- Closes the top of a jar's handle, hides two screw bosses and gives the thumb a rest. No finger should reach its fastening, and it goes on without tools.
- Datum: jar axis and floor underside; x outward, z up.
- Handle: the seam is a plane through x = 98, z = 117 that falls outward at 10 degrees. There the handle is about 31 mm wide with its back at x = 98. A 1.2 mm lip stands inside the seam, 2.1 mm in from the outer surface.
- Bosses: 8.4 mm across, at y = ±6.5, z = 132, ending at x = 78.5. Between them a ledge has its underside at z = 127. Webs behind them leave 10.4 mm free.
- Deck slot: 4.7 x 1.6 mm, centred at x = 90.25.
- Jar: flat wall at x = 63.4; rim edge above, down to z = 147.8.
- Thumb pressure, splashes, washing.
- 200,000 a year.

A tool-free fit with nothing in reach of a finger points to a hidden snap. The cover is an ABS moulding with 2 mm walls, which leaves 0.1 mm to the handle's lip.

A hook hangs from the crown between the webs, 9 mm wide and 1.2 mm thick. Its 1 mm barb springs past the bosses' ledge and catches beneath. Bent 1 mm over about 13 mm, it strains by 1.5 × 1.2 × 1 / 13² ≈ 1%, which ABS takes.

The barb's upper side slopes at 35 degrees, so the hook's spring pulls the cover down on its seam. A square land, 0.6 mm long, keeps it from sliding off again.

At the nose, a fin ends in a 4.5 x 1.4 mm tenon that drops into the deck's slot and stops the tip from shifting sideways. The edge toward the jar stays 0.2 mm off the wall, so the cover never holds the handle away from its seat. A slide frees the barb.

The model, in CadQuery:

```python
"""Handle cover. The barb is drawn unbent, so it reaches into the ledge; fitted, its slope pulls the cover down on the seam, and its square land keeps it on."""

from math import atan2, cos, exp, radians, sin, tan
import cadquery as cq

SHELL_T = 0.6
RIM_Z = 150
MOUTH_R, BAND_R, STEP_R, FLOOR_R = 64, 63.7, 60.7, 51.7  # inside
STEP_Z0, STEP_Z1 = 120.5, 125
CONE_R0 = 18  # raised centre of the floor
FLAT_X, FLAT_Z = 62.8, 137  # flat seat for the handle's screws; above it the mouth is round for the lid
GRIP_ROWS = [(102, 5, 36), (106, 10, 37.5), (107.5, 12.5, 42.5), (106, 12.5, 51), (104.5, 12.5, 59), (105.5, 13.5, 67), (107, 14, 77),
             (105.5, 14.5, 88), (103, 15, 101), (100, 15.5, 112), (96.5, 15.5, 119), (93.5, 15, 128), (87.5, 14.5, 136),
             (80.5, 13, 142), (74, 9.5, 145), (68.5, 5.5, 146.5)]
GRIP_NOSE, GRIP_DRAFT = 13, tan(radians(1.5))
BEAK, BEAK_Z, BEAK_L = 1, 112, 8  # the back comes to a point at the cover's tip
COVER_WALL = 2
SEAM = cq.Plane(origin=(98, 0, 117), xDir=(0, 1, 0), normal=(sin(radians(10)), 0, cos(radians(10))))
BOSS_END = 78.5
LEDGE_Z, HOOK_W, HOOK_T, HOOK_GAP = 127, 9, 1.2, 0.3
BARB, BARB_LAND, BARB_L, BARB_SLOPE, BARB_BITE = 1, 0.6, 3, tan(radians(35)), 0.15
FIN_X, FIN_T, TENON_L, LIP_H, COVER_PLAY = 88, 1.4, 4.5, 1.2, 0.1


def jar_form(out):
    """The drawn cup as a solid around its raised centre, out to that far beyond its inner face."""
    section = (
        cq.Workplane("XZ")
        .polyline([(CONE_R0, SHELL_T), (FLOOR_R, SHELL_T), (STEP_R, STEP_Z0), (BAND_R, STEP_Z1),
                   (MOUTH_R, RIM_Z), (CONE_R0, RIM_Z)])
        .close()
        .val()
    )
    section = section.fillet2D(3, [v for v in section.Vertices() if STEP_Z0 - 1 < v.Z < STEP_Z1 + 1])
    form = (
        cq.Workplane("XZ")
        .newObject([section])
        .toPending()
        .offset2D(out)
        .revolve(360, (0, 0, 0), (0, 1, 0))
    )
    x, z = FLAT_X + out, FLAT_Z - out * tan(radians(45 / 2))
    flat = (
        cq.Workplane("XZ")
        .polyline([(x, STEP_Z0), (x + 2, STEP_Z0), (x + 2, z + 2), (x, z)])
        .close()
        .extrude(MOUTH_R / 3, both=True)
    )
    return form.cut(flat)


def grip_form(wall):
    """Handle and cover as one solid that reaches into the jar, less that wall."""
    rows = cq.Edge.makeSpline([cq.Vector(*p) for p in GRIP_ROWS])
    count, inner_end = 36, 45 - wall
    sections = []
    for t in (k / count for k in range(count + 1)):
        (back, half, z), way = rows.positionAt(t).toTuple(), rows.tangentAt(t)
        lean = atan2((way.x + way.y) / 2, way.z)
        back, half, z = back - wall * cos(lean), half - wall * cos(lean), z + wall * sin(lean)
        nose = GRIP_NOSE - wall
        root, flank, shoulder = [(x, half - (x + nose) * GRIP_DRAFT) for x in (inner_end - back, -nose, -nose / 3)]
        curve = [flank, shoulder, (0, shoulder[1] / 2), (BEAK * exp(-((z - BEAK_Z) / BEAK_L) ** 2), 0)]
        # the top of a thin slab, so that every section faces up
        face = (
            cq.Workplane("XY")
            .bezier(curve)
            .bezier([(x, -y) for x, y in curve[::-1]])
            .lineTo(root[0], -root[1])
            .lineTo(*root)
            .close()
            .extrude(-1, clean=False)
            .faces(">Z")
            .val()
        )
        # where the back is round, its two halves become one smooth edge
        place = cq.Plane(
            origin=(back, 0, z),
            xDir=(cos(radians(2)), 0, sin(radians(2))),
            normal=(-sin(radians(2)), 0, cos(radians(2))),
        )
        sections.append(face.clean().outerWire().moved(place.location))
    return cq.Workplane(obj=cq.Solid.makeLoft(sections).clean())


def above_seam(lift):
    """All the space over the seam, from that height up."""
    return cq.Workplane(SEAM).workplane(offset=lift).rect(200, 200).extrude(100)


def drafted(x, z, length, width):
    """A bar that rises from z and widens upwards, its foot starting at x."""
    height = 30
    growth = 2 * height * tan(radians(0.7))
    return (
        cq.Workplane("XY", origin=(x + length / 2, 0, z))
        .rect(length, width)
        .workplane(offset=height)
        .rect(length + growth, width + growth)
        .loft()
    )


stem, catch = BOSS_END + HOOK_GAP, LEDGE_Z + BARB_BITE - (BARB - BARB_LAND) * BARB_SLOPE
cover = (
    grip_form(0)
    .cut(grip_form(COVER_WALL))
    .intersect(above_seam(0))
    .cut(jar_form(SHELL_T + 2 * COVER_PLAY))
)

# a fin in the nose ends in a tenon; the hook hangs from the crown, shut in above the deck
fin = drafted(FIN_X, SEAM.origin.z, 2 * TENON_L, FIN_T).intersect(above_seam(LIP_H + 2 * COVER_PLAY))
tenon = drafted(FIN_X, SEAM.origin.z, TENON_L, FIN_T)
hook = drafted(stem, catch - BARB_L, HOOK_T, HOOK_W)
barb = (
    cq.Workplane("XZ")
    .polyline([(BOSS_END + 1, LEDGE_Z + BARB_BITE + BARB_SLOPE), (BOSS_END - BARB + BARB_LAND, catch), (BOSS_END - BARB, catch),
               (BOSS_END - BARB, catch - 0.6), (stem, catch - BARB_L), (BOSS_END + 1, catch - BARB_L)])
    .close()
    .extrude(HOOK_W / 2, both=True)
)
inside = fin.union(tenon).union(hook).union(barb).intersect(grip_form(COVER_WALL / 2))

result = cover.union(inside)
```
